A tube clamp hangs under the cast shin frame of an artificial leg, and a single central fastener has to hold it there. The frame's underside is the datum. Its floor is 12 mm thick with a thread M24 x 1.5, and nothing may stand above it. Below, the clamp meets it with a round face 44 mm across, and has a 24.5 mm hole for the first 6 mm and then a 30 mm bore, open at the bottom, 52 mm down. Later a 30 mm tube is pushed up this bore to 10 mm below the datum, and needs a firm end to stand on. A cable with a plug 8 mm across must run through the middle. Each toe-off bends the joint with 175 N m, and it must not gape. Make 250 a year, for use in rain.

The cable has to go through the centre, so this becomes a hollow screw, and the large M24 thread leaves room for it. The bore is 17 mm.

To stay shut, the clamp's ring-shaped face needs a preload of at least 175 N m / 7.2 mm = 24 kN. Tightened to 120 N m the screw gives about 33 kN. Where thread and key socket overlap, 151 mm² are left, which makes 220 MPa; 7075-T6 bears that.

The head is 29.6 mm across and 4 mm thick. It fills the gap between the clamp's shoulder and the tube, so the tube stands on it. The shank is 17.5 mm long and ends 0.5 mm below the top of the frame's floor.

A spanner can't get round a head at the end of a deep bore. I cut a 17 mm hexagon, 8 mm deep, into the lower end; only its corners go beyond the bore.

The model, in OpenSCAD:

```openscad
// Clamp screw, head down: z = 0 is the head's upper face, 6 mm below the frame's underside.

$fn = 96;
eps = 0.01;

LEAD = 0.3;
// hollow for the cable; at 120 N m its 33 kN keep the tube clamp's face shut to 238 N m
CLAMP_SCREW = [24, 17.5];  // diameter, length
CLAMP_HEAD = [29.6, 4];    // diameter, height
CLAMP_KEY = [17, 8];       // across flats, depth
BORE_LEAD = 0.5;

// A length of one diameter with chamfered ends.
function bar(d, z0, z1, low = LEAD, high = LEAD) = [
    if (low > 0) [d / 2 - low, z0],
    [d / 2, z0 + low],
    [d / 2, z1 - high],
    if (high > 0) [d / 2 - high, z1]
];

// A bore from z0 up to its mouth at z1, which is countersunk at 90 degrees.
module bore(d, z0, z1, lead) {
    r = d / 2;
    // half a facet round, so that its edges stay clear of the hexagon's flats
    rotate([0, 0, 180 / $fn])
        rotate_extrude()
            polygon([
                [0, z0 - eps],
                [r, z0 - eps],
                [r, z1 - lead],
                [r + lead + eps, z1 + eps],
                [0, z1 + eps]
            ]);
}

// A hexagon that opens downwards, from its floor at top.
module hex_socket(top, across_flats, depth) {
    translate([0, 0, top - depth - eps])
        cylinder(r = across_flats / sqrt(3), h = depth + eps, $fn = 6);
}

difference() {
    rotate_extrude()
        polygon(concat(
            [[0, -CLAMP_HEAD[1]]],
            bar(CLAMP_HEAD[0], -CLAMP_HEAD[1], 0),
            bar(CLAMP_SCREW[0], 0, CLAMP_SCREW[1], 0, 1),
            [[0, CLAMP_SCREW[1]]]
        ));
    bore(CLAMP_KEY[0], -CLAMP_HEAD[1], CLAMP_SCREW[1], BORE_LEAD);
    hex_socket(CLAMP_KEY[1] - CLAMP_HEAD[1], CLAMP_KEY[0], CLAMP_KEY[1]);
}
```
